- Joins a small spur pinion to the back of a bevel gear in a robot's wrist, so that both turn as one.
- Datum: floor of the bevel gear's round recess. The recess is 36 mm across and 4 mm deep.
- Four M3 threads in that floor, on a 29 mm circle.
- The pinion has a plain shank of 9.52 mm, from the datum up to its teeth at 13.5 mm. Its teeth are 13.3 mm across, with a root of 9.7 mm.
- Torque 6.5 N m in a brake stop, both ways, without play.
- Greased, closed housing.
- 1,600 a year.

The pinion's root is hardly thicker than its shank, so a flange in one piece with it would stand in the hob's way. Made separately, the flange goes on after the teeth are cut.

It is a plain turned piece. The foot is 4 mm thick and fits the 36 mm recess with 0.03 mm of play, which centres the pinion. A 20 mm hub rises to the teeth and grips the shank over 13.5 mm. The 9.5 mm bore is 0.02 mm under the shank, a press fit.

A press fit alone might creep, so a 3 mm cross pin goes through hub and shank. It sees 6.5 / 0.00475 = 1.4 kN, shared by two sections.

Four clearance holes for M3 lie on the 29 mm circle, where the heads fit between hub and rim. 42CrMo4 is strong enough here without hardening; no surface slides.

CAD program (CadQuery, mm):

```python
"""Pinion flange. The floor of the bevel gear's recess is at z = 38, and the pinion's teeth lie toward +z."""

import cadquery as cq

CLEARANCE = 3.4
SLIP = 0.03
WRIST_PINION_FACE = 51.5
CROWN_RECESS = 38
CROWN_BACK = 42
PINION_FLANGE = 36
PINION_SHANK = 9.5  # under the teeth's roots, so that the hob runs right through; the flange is pressed on and pinned afterwards
HUB = 20
LEAD = 0.3
FLANGE_PIN = 3
FLANGE_PIN_Z = 46
CROWN_SCREW_CIRCLE = 29

flange = (
    cq.Workplane("XY", origin=(0, 0, CROWN_RECESS))
    .circle((PINION_FLANGE - SLIP) / 2)
    .extrude(CROWN_BACK - CROWN_RECESS)
    .faces(">Z").edges().chamfer(LEAD)
    .faces(">Z").workplane()
    .circle(HUB / 2)
    .extrude(WRIST_PINION_FACE - CROWN_BACK)
    .faces(">Z").workplane()
    .hole(PINION_SHANK)
    .faces("<Z or >Z").edges().chamfer(LEAD)
)

crown_screws = (
    cq.Workplane("XY", origin=(0, 0, CROWN_RECESS - 1))
    .polarArray(CROWN_SCREW_CIRCLE / 2, 45, 360, 4)
    .circle(CLEARANCE / 2)
    .extrude(CROWN_BACK - CROWN_RECESS + 1)
)

flange_pin = (
    cq.Workplane("YZ", origin=(0, 0, FLANGE_PIN_Z))
    .circle(FLANGE_PIN / 2)
    .extrude(HUB / 2 + 0.5, both=True)
)

result = flange.cut(crown_screws).cut(flange_pin)
```
